A robotic mower's bumper is a hollow bar, open underneath. This part closes it and keeps it on the chassis. Datum: the bar's lower rim is z = 0, x runs rearward, y is from the centre line; mm.

- Rim corners, both sides alike (x, y): (11.5, 61), (6.5, 71), (6.5, 137), (62, 222), (76, 215.5), (26, 133), (46, 94), all rounded. The bar's inside lies 2.5 mm in from this outline at the rim, and 2.7 mm at z 10.5.
- Bosses in the bar with 2.8 pilot holes end at z 10.25 at (31, ±82), and at z 10.5 at (26, 0) and (30.7, ±158).
- The bosses at y ±82 slide fore and aft in chassis slots 9.5 wide, whose underside is at z 10.5. The bar must not lift off when someone raises the nose by it, 60 N.
- Two 10 mm springs lie along x from 14 to 53 at y ±38, z 12.5, and must not drop.
- Stay above z -12.
- Sun, rain and grass; 10,000 a year.

The plate has to follow the bar's rim, reach five bosses and hold up two springs. One ASA moulding does all three and stands the sun. It is a shallow tray, 4.5 mm deep with a 2.5 mm floor, and its lower edge is drawn in by 3.2 mm.

Five tubes rise from the floor to the bosses. Each takes a 3.5 mm tapping screw from below, whose head sits inside the tube, 3 mm under the joint. Three of the tubes are 12.2 mm across at the tip, so at y ±82 they overlap the 9.5 mm slots by 1.35 mm on each side. That traps the bar on the chassis, with 0.25 mm of play so that it still slides, and each tube takes 30 N when the nose is lifted.

A rib under each spring ends at z 7.2, 0.3 mm below the coils. Everything draws in one direction, so the mould needs no slides.

The tubes at y ±158 have less room: at the tip, the bar's front wall is 6.1 mm from their axes, so a 12.2 mm tube would touch it. They trap nothing, so these two are 11.4 mm across at the tip, which leaves 0.4 mm.

Without a drain, rain that gets into the bar would stand 2 mm deep in the tray. Four 5 mm holes through the floor let it out. Two are in the middle, at (26, ±60). The tubes at y ±158 close off the ends at the floor, so each end has a hole of its own, at (51, ±190).

The part in CadQuery (millimetres):

```python
"""Bumper plate. Here z is up from the lawn, and the bar's lower rim is at z = 77.5."""

import math
import cadquery as cq


def both(half):
    """The whole outline from its right half."""
    return [(x, -y, r) for x, y, r in half if y] + half[::-1]


def twice(spots):
    """Each spot on the right and its twin on the left."""
    return [(x, side * y, *rest) for x, y, *rest in spots for side in ((1, -1) if y else (1,))]


RIB_DRAFT = 0.6  # degrees, on ribs, bosses and bores
SKIN = 2.5  # wall of covers
USUAL = dict(clear=4.0)
TONGUE_Y = 82
TONGUE_Z = (88, 92)
POST_X = 31
BUMPER = [(11.5, 61, 4), (6.5, 71, 4), (6.5, 137, 45), (62, 222, 5), (76, 215.5, 4), (26, 133, 55), (46, 94, 3)]
BUMPER_Z = (73, 77.5, 102.5, 107)  # underside, seam, start of the chamfer, top
BUMPER_SCREWS = twice([(26, 0), (30.7, 158)])
BUMPER_SPRING = (38, 90, 10)  # y, z, outer diameter
END_TUBE_D = 11.4  # the tubes at y 158, at their tips: the bar's front wall is 6.1 from their axes
BUMPER_DRAINS = twice([(26, 60), (51, 190)])  # in the middle, and in the ends that those tubes close off


def inset(outline, by):
    """The outline moved inward."""
    spots = [cq.Vector(x, y, 0) for x, y, _ in outline]
    hand = math.copysign(1, sum(a.cross(b).z for a, b in zip(spots, spots[1:] + spots[:1])))
    moved = []
    for k, (here, (_, _, r)) in enumerate(zip(spots, outline)):
        a = (here - spots[k - 1]).normalized()
        b = (spots[(k + 1) % len(spots)] - here).normalized()
        corner = here + cq.Vector(-a.y - b.y, a.x + b.x, 0) * (hand * by / (1 + a.dot(b)))
        moved.append((corner.x, corner.y, max(r - by * math.copysign(1, hand * a.cross(b).z), 0.4)))
    return moved


def level(outline, z, by=0):
    """The outline as a wire at height z, moved inward by so much, each corner rounded by its radius."""
    corners = inset(outline, by)
    spots = [cq.Vector(x, y, z) for x, y, _ in corners]
    ends = []
    for k, (here, (_, _, r)) in enumerate(zip(spots, corners)):
        a = (spots[k - 1] - here).normalized()
        b = (spots[(k + 1) % len(spots)] - here).normalized()
        half = a.getAngle(b) / 2
        reach = r / math.tan(half)
        middle = here + (a + b).normalized() * (r / math.sin(half) - r)
        ends.append((here + a * reach, middle, here + b * reach))
    edges = []
    for k, (start, middle, end) in enumerate(ends):
        edges.append(cq.Edge.makeThreePointArc(start, middle, end))
        edges.append(cq.Edge.makeLine(end, ends[(k + 1) % len(ends)][0]))
    return cq.Wire.assembleEdges(edges)


def true_faces(loft):
    """A ruled loft's faces, the flat ones as planes."""
    faces = []
    for face in loft.Faces():
        if face.geomType() == "BSPLINE" and all(
            edge.Length() - (edge.endPoint() - edge.startPoint()).Length < 1e-7 for edge in face.Edges()
        ):
            a, b, c, d = sorted((v.Center() for v in face.Vertices()), key=lambda p: p.z)
            if (b - a).dot(d - c) > 0:
                c, d = d, c
            face = cq.Face.makeFromWires(cq.Wire.makePolygon([a, b, c, d], close=True))
        faces.append(face)
    return faces


def stack(outline, *levels):
    """A solid through the outline at each (z, inset)."""
    loft = cq.Solid.makeLoft([level(outline, z, by) for z, by in levels], True)
    return cq.Workplane(obj=cq.Solid.makeSolid(cq.Shell.makeShell(true_faces(loft))))


def pin(x, y, d, tip, root):
    """A boss or core pin, d across at its tip and wider at its root."""
    high = tip - root
    wide = d / 2 + high * math.tan(math.radians(RIB_DRAFT))
    return cq.Solid.makeCone(wide, d / 2, high, cq.Vector(x, y, root))


under, seam, _, _ = BUMPER_Z
spring_y, spring_z, spring_d = BUMPER_SPRING
joints = twice([(POST_X, TONGUE_Y, TONGUE_Z[0] - 0.25)]) + [(x, y, TONGUE_Z[0]) for x, y in BUMPER_SCREWS]

plate = stack(both(BUMPER), (under, 3.2), (seam - 1, 0.05), (seam, 0))
plate = plate.cut(stack(both(BUMPER), (under + SKIN, 4.2), (seam + 0.1, SKIN)))

# Tubes that let a screw and its driver up to a joint
for x, y, z in joints[:3]:
    plate = plate.union(pin(x, y, 12.2, z, under + 1))
for x, y, z in joints[3:]:  # the last two are at the bar's ends
    plate = plate.union(pin(x, y, END_TUBE_D, z, under + 1))

# Ribs under the springs
rib_high = spring_z - spring_d / 2 - 0.3 - (under + 1)
spread = 2 * rib_high * math.tan(math.radians(RIB_DRAFT))
ribs = (
    cq.Workplane("XY", origin=(27, 0, under + 1))
    .pushPoints([(0, spring_y), (0, -spring_y)])
    .rect(18 + spread, 1.8 + spread)
    .extrude(rib_high, taper=RIB_DRAFT)
)
plate = plate.union(ribs)

# Screw holes and drains
for x, y, z in joints:
    plate = plate.cut(pin(x, y, 7.6, z - 3, 55))
    plate = plate.cut(cq.Solid.makeCylinder(USUAL["clear"] / 2, 5, cq.Vector(x, y, z - 4)))
drains = (
    cq.Workplane("XY", origin=(0, 0, under - 1))
    .pushPoints(BUMPER_DRAINS)
    .circle(5 / 2)
    .extrude(SKIN + 2)
)
plate = plate.cut(drains)

result = plate
```
